Two of these bevel gears in each toy robot, 200,000 a year, turn the cranks that swing its arms, each at right angles to one acetal gear of 12 teeth, module 0.8, at equal speed. Distances run along the gear's own axis from the point where the two axes cross: the driver's teeth reach from 3 to 5.5 along its axis, a housing wall that takes the thrust stands at 11.5, and a plastic crank shaft enters through that wall, with a shoulder at 11.45 and beyond it an end 2.9 across and 5 long with a flat 0.8 from its axis. The flat faces the same way as the crank's pin, and the arms keep time only if a tooth stands in line with it; the load is 19 mN m at 30 rpm, when an arm is held and its clutch slips.

Equal speeds at right angles mean a mitre gear: 12 teeth of module 0.8 on a 45 degree cone. It is nylon, to run against the acetal driver. Its teeth carry about 19 / 4.1 = 5 N.

Timing decides the bore. A round press fit could be put on at any angle, so the bore has a flat that matches the shaft's, and one tooth is moulded in line with it. The gear can then go on in only one position. The bore is 0.06 smaller than the shaft end and grips it. It is 6 deep for a 5 long end, so the gear seats on the shaft's shoulder before the bore bottoms.

A disc 10.6 across backs the teeth. The hub behind it, 6.4 across, ends at 11.45. Tooth forces push the gear back, and the hub's end face takes this on the housing wall.

The part in FreeCAD (millimetres):

```python
"""Crank mitre."""

import math
import FreeCAD as App
import Part
from FreeCAD import Vector


def cos(angle):
    return math.cos(math.radians(angle))


def tan(angle):
    return math.tan(math.radians(angle))


DRAFT = 0.6
KEY_D = 2.9
KEY_FLAT = 0.8
KEY_L = 5
LEAD_IN = 0.3
WIDE_HUB = 6.4
MITRE_MODULE = 0.8
BACKLASH = 0.12
MITRE_TEETH = 12
MITRE_FACE, MITRE_R, MITRE_BACK = (3, 5.5), 5.2, 11.45  # from the apex; the teeth press each gear back on its thrust face, so its end play lies ahead


def peg(at, d, h, draft=DRAFT):
    """A round boss, d across where it starts, that narrows upwards."""
    if draft:
        return Part.makeCone(d / 2, d / 2 - h * tan(draft), h, Vector(*at))
    return Part.makeCylinder(d / 2, h, Vector(*at))


def key_outline(less, z):
    r = (KEY_D - less) / 2
    x = KEY_FLAT - less / 2
    y = math.sqrt(r**2 - x**2)
    start, end = Vector(x, y, z), Vector(x, -y, z)
    arc = Part.Arc(start, Vector(-r, 0, z), end).toShape()
    flat = Part.LineSegment(end, start).toShape()
    return Part.Face(Part.Wire([arc, flat]))


def key_bore(body, z, depth):
    """The flatted bore that is pressed on the end of a moulded shaft."""
    body = body.cut(key_outline(0.06, z).extrude(Vector(0, 0, -depth)))
    # the rim of the bore is shorter than the rim of the hub
    rim = [e for e in body.Edges if abs(e.CenterOfMass.z - z) < 1e-4 and e.Length < math.pi * KEY_D]
    return body.makeChamfer(LEAD_IN, rim)


def half_tooth(r, module, teeth, shift):
    """Half the angle, in radians, that a 20 degree involute tooth takes at the radius r."""
    pressure = math.radians(20)
    there = math.acos(min(1, module * teeth / 2 * math.cos(pressure) / r))
    return (math.pi / 2 + 2 * shift * math.tan(pressure) - BACKLASH / 2) / teeth + math.tan(pressure) - pressure - math.tan(there) + there


def flank(module, teeth, shift, tip):
    """Root, foot, middle and tip of a flank, as (radius, half angle)."""
    pitch = module * teeth / 2
    root, top = pitch + module * (shift - 1.25), pitch + module * tip
    foot = max(root, pitch * cos(20))
    return [(r, half_tooth(r, module, teeth, shift)) for r in (root, foot, (foot + top) / 2, top)]


def toothed(side, teeth, z):
    """An outline, at the height z, of teeth that have this flank; the first points along +x."""
    def point(k, r, angle):
        angle += math.radians(360 * k / teeth)
        return Vector(r * math.cos(angle), r * math.sin(angle), z)

    edges = []
    for k in range(teeth):
        rising, falling = ([point(k, r, way * angle) for r, angle in side] for way in (-1, 1))
        following = point(k + 1, side[0][0], -side[0][1])
        edges += [
            Part.LineSegment(rising[0], rising[1]).toShape(),
            Part.Arc(rising[1], rising[2], rising[3]).toShape(),
            Part.LineSegment(rising[3], falling[3]).toShape(),
            Part.Arc(falling[3], falling[2], falling[1]).toShape(),
            Part.LineSegment(falling[1], falling[0]).toShape(),
            Part.LineSegment(falling[0], following).toShape(),
        ]
    return Part.Wire(edges)


def mitre_teeth():
    """Teeth on their backing disc; the apex of their cone lies at the origin, and the first points along +x."""
    virtual = MITRE_TEETH / cos(45)
    cone = MITRE_MODULE * virtual / 2
    rays = [(tan(45 + math.degrees(math.atan(r / cone - 1))), angle / cos(45)) for r, angle in flank(MITRE_MODULE, virtual, 0, 0.9)]
    teeth = Part.makeLoft([toothed([(z * slope, angle) for slope, angle in rays], MITRE_TEETH, z) for z in MITRE_FACE], True, True)
    # turned by half a tooth, so that the seam of the cylinder lies in a gap
    blank = peg((0, 0, 0), 2 * MITRE_R, MITRE_BACK, draft=0)
    blank.rotate(Vector(0, 0, 0), Vector(0, 0, 1), 180 / MITRE_TEETH)
    disc = peg((0, 0, MITRE_FACE[1]), 2 * MITRE_R + 0.2, 0.9, draft=0)
    return teeth.common(blank).fuse(disc)


gear = mitre_teeth()
gear = gear.fuse(peg((0, 0, MITRE_FACE[1]), WIDE_HUB, MITRE_BACK - MITRE_FACE[1])).removeSplitter()
gear = key_bore(gear, MITRE_BACK, KEY_L + 1)

result = gear
Part.show(result)
```
